A wire stripper's length stop slides on this post, which stands square on a flat guide plate. Distances count outward from the plate's face.

The plate has a slot 5.3 mm wide and 1 mm deep, and an M3 screw comes through it from behind, reaching 5.7 mm beyond the face. The stop is locked by an M3 screw that presses on the post from the side, its axis between 9.7 and 21.7 mm out. The stop must not swivel.

The user reads strip length at an edge of the stop. That edge stands at the strip length less 0.2 mm, and 5, 10 and 15 mm should be marked. Knocks of 100 N can land at the locking screw, or 15.7 mm to one side of the post, which twists it with 1.6 N·m. Workshop dust, 50,000 a year.

Two things must not turn: the post on its screw, and the stop on the post. A 7 mm collar with flats 5.2 mm apart drops into the plate's slot, so a twisting knock goes into the plate and not into the thread. From 7.2 mm outward the post, 5 mm round, has two flats 4 mm apart. They key the stop and give the locking screw a flat to press on. The length of 23.2 mm just supports that screw's tip at the furthest setting.

A knock there makes 2.2 N·m. The foot, 5 mm outside with a 3 mm thread, then sees about 200 MPa, which hardened 23MnB4 carries easily.

Cold heading forms collar and shank with little waste. The blind hole is drilled 9.5 mm deep for 8 mm of thread. Ring grooves, 0.15 mm deep, mark the three lengths.

The part in CadQuery (millimetres):

```python
"""Stop post."""

import math
import cadquery as cq

M3 = 3
M3_PITCH = 0.5
M3_CORE = M3 - M3_PITCH
GUIDE_T = 3
POST_D, POST_LENGTH = 5, 23.2
POST_AF, FLATS_START = 4, 7.2  # two flats key the stop
COLLAR_D, COLLAR_T, POST_THREAD, POST_DRILLED = 7, 1.2, 8, 9.5
COLLAR_AF = 5.2
SLOT_DEPTH = 1
POST = [(0, -SLOT_DEPTH), (COLLAR_D / 2, -SLOT_DEPTH), (COLLAR_D / 2, COLLAR_T), (POST_D / 2, COLLAR_T), (POST_D / 2, POST_LENGTH), (0, POST_LENGTH)]
TICKS, TICK_W, TICK_DEPTH = (5, 10, 15), 0.4, 0.15  # strip lengths, read at the stop's edge
FLAG_T = 2.8
TICK_PLACES = [strip + FLAG_T - GUIDE_T for strip in TICKS]


def tan(degrees):
    return math.tan(math.radians(degrees))


def tapped_hole(thread, drilled):
    """Half the section of a blind M3 hole that rises from the origin."""
    return (
        cq.Workplane("XZ")
        .polyline([(0, 0), (M3 / 2, 0), (M3 / 2, thread), (M3_CORE / 2, thread), (M3_CORE / 2, drilled), (0, drilled + M3_CORE / 2 / tan(59))])
        .close()
    )


post = (
    cq.Workplane("XZ")
    .polyline(POST)
    .close()
    .revolve(360, (0, 0, 0), (0, 1, 0))
    .faces(">Z")
    .edges()
    .fillet(0.4)
)
hole = (
    tapped_hole(POST_THREAD, POST_DRILLED)
    .revolve(360, (0, 0, 0), (0, 1, 0))
    .translate((0, 0, -SLOT_DEPTH))
)
ticks = (
    cq.Workplane("XZ")
    .pushPoints([(POST_D / 2, z) for z in TICK_PLACES])
    .rect(2 * TICK_DEPTH, TICK_W)
    .revolve(360, (0, 0, 0), (0, 1, 0))
)
flats = (
    cq.Workplane("XY", origin=(0, 0, FLATS_START))
    .rarray(1, POST_AF + POST_D, 1, 2)
    .rect(COLLAR_D, POST_D)
    .extrude(POST_LENGTH)
)

result = (
    post.cut(hole)
    .cut(ticks)
    .intersect(cq.Workplane("XY").box(2 * COLLAR_D, COLLAR_AF, 3 * POST_LENGTH))
    .cut(flats)
)
```
